We need the fixed body of a small turning camera that watches a milling tool in sewers, 60 a year.

Datum: the middle of the camera drum; x to the rear, y along its axis, z up. The drum is 54 mm across and 24 mm wide. It turns on two 6 mm pins, from straight ahead 160 degrees one way and 135 the other. A 3 mm cable leaves the +y pin's outer end and runs to the rear, to a plug at y = 28.5, z = -17.

The body is held by a bracket 48 mm wide, with its front face at x = 49 and a recess there, 38.2 x 24.2 mm and 18 mm deep. Screws come from above at x = 59: M5 at y = ±13, M4 at y = 0. A wiper plate sits on top with a foot from x = 29 to 42, 20 mm wide, its underside at z = 25, on M3 screws at (36, ±6).

Moving cylinders on both sides leave 66 mm between them. Each has a cable outlet on its inner side, which stands 4.4 mm into that gap. Loads are knocks, water jets and 0.3 N m from the drum's motor, which turns the drum against the -y pin. The pin with the cable must come out for repair.

The drum needs a cheek on each side and a free view ahead, up and down. I turn the body from 6061 bar to the drum's own 54 mm, with a half-round nose that has no edge to catch on the pipe. It clears each cylinder by 6 mm, and the cable outlet on it by 1.6 mm. Black anodising protects it and cuts reflections.

A slot 24.4 mm wide gives the drum 0.2 mm a side and leaves cheeks of 14.8 mm. Its floor is 0.6 mm behind the drum. The pins pass through 6.03 mm bores, and a sunk M4 set screw in each cheek holds them, so the one with the cable can be drawn.

At the back a tenon of 38 x 24 mm, 17 mm long, fits the recess with 0.1 mm a side and is tapped for the three screws. The recess takes side knocks off them. A flat, 2 mm deep, seats the wiper plate, and a groove 3.5 mm deep in the +y cheek leads the cable back.

Two things about the cable shape the groove. If it ended at x = 38, 11 mm short of the back, the 3 mm cable would come out there into the 1.6 mm beside the cylinder's outlet, which would rub it. So the groove leaves z = 0 at x = 20 and falls, 4 mm wide, to z = -12 at the back face, x = 49, towards the plug. Its floor stays at y = 23.5, as the cable has to pass beside the bracket, whose side is at y = 24. The round body leaves the groove less than 1 mm deep at the back, so silicone over the last 15 mm, from where it is still 2.9 mm deep, holds the cable down, within y = 27 and so 1.6 mm off the outlet. It is cut when the pin is drawn. The cable also has to turn square within the groove's depth, on a radius of about 2.5 mm, where it wants about 9 mm. So I ask the pin's designer to mould that turn onto the pin's end, with the bare cores bent inside it, at most 6.5 mm wide and 3.5 mm high, round at the pin and ending by x = 20. Up to there the groove is 7 mm wide to take it.

The model, in FreeCAD:

```python
"""Camera body."""

import math
import FreeCAD as App
import Part
from FreeCAD import Vector

SLIP = 0.03
PITCH = {3: 0.5, 4: 0.7, 5: 0.8}
X, Y, Z = Vector(1, 0, 0), Vector(0, 1, 0), Vector(0, 0, 1)
BOTH = (-1, 1)
CAMERA_D = 54
DRUM_W = 24
CAMERA_BACK = 49
TENON = (19, 12)


def belt(a, b, d, depth):
    """A slot of width d from a to b, cut along Y."""
    way = (b - a).normalize() * (d / 2)
    side = way.cross(Y)
    wire = Part.Wire([
        Part.Arc(a + side, a - way, a - side).toShape(),
        Part.LineSegment(a - side, b - side).toShape(),
        Part.Arc(b - side, b + way, b + side).toShape(),
        Part.LineSegment(b + side, a + side).toShape(),
    ])
    return Part.Face(wire).extrude(Y * depth)


def point(d, at):
    """The end of a hole that a 140 degree drill leaves."""
    return Part.makeCone(d / 2, 0, d / 2 * math.tan(math.radians(20)), at, -Z)


def tap(at, d, depth):
    """A tapped hole, down from its mouth."""
    core = round(d - PITCH[d], 1)
    deep = depth + 2 * PITCH[d]
    thread = Part.makeCylinder(d / 2, depth, at, -Z)
    return thread.multiFuse([Part.makeCylinder(core / 2, deep, at, -Z), point(core, at - Z * deep)])


r, gap = CAMERA_D / 2, DRUM_W / 2 + 0.2

body = Part.makeSphere(r, Vector(0, 0, 0), X, -90, 0, 360)
body = body.fuse(Part.makeCylinder(r, CAMERA_BACK - 1, Vector(0, 0, 0), X))
body = body.fuse(Part.makeCone(r, r - 1, 1, Vector(CAMERA_BACK - 1, 0, 0), X))

tenon = Part.makeBox(17, 2 * TENON[0], 2 * TENON[1], Vector(CAMERA_BACK, -TENON[0], -TENON[1]))
tenon = tenon.makeFillet(4.5, [e for e in tenon.Edges if abs(e.Length - 17) < 1e-6])
body = body.fuse(tenon).removeSplitter()

body = body.cut(Part.makeBox(2 * r + 1.6, 2 * gap, 2 * r + 2, Vector(-r - 1, -gap, -r - 1)))
body = body.cut(Part.makeBox(43 - r, 2 * r, 3, Vector(r, -r, r - 2)))
body = body.cut(Part.makeCylinder((6 + SLIP) / 2, CAMERA_D + 2, Vector(0, -r - 1, 0), Y))

floor = r - 3.5
body = body.cut(belt(Vector(0, floor, 0), Vector(20, floor, 0), 7, 4.5))                 # room of the turn that is moulded onto the pin
body = body.cut(belt(Vector(20, floor, 0), Vector(CAMERA_BACK, floor, -12), 4, 4.5))     # way of the lead

# wiper screws
for side in BOTH:
    body = body.cut(tap(Vector(36, side * 6, r - 2), 3, 7))

# camera pin screws
for side in BOTH:
    body = body.cut(Part.makeCylinder(5 / 2, 10, Vector(0, side * 16, 19)))
    body = body.cut(Part.makeCylinder(4 / 2, 19, Vector(0, side * 16, 0)))

# camera screws and lock
for y, d, deep in ((-13, 5, 7.5), (13, 5, 7.5), (0, 4, 5.5)):
    body = body.cut(tap(Vector(59, y, TENON[1]), d, deep))

result = body.removeSplitter()
Part.show(result)
```
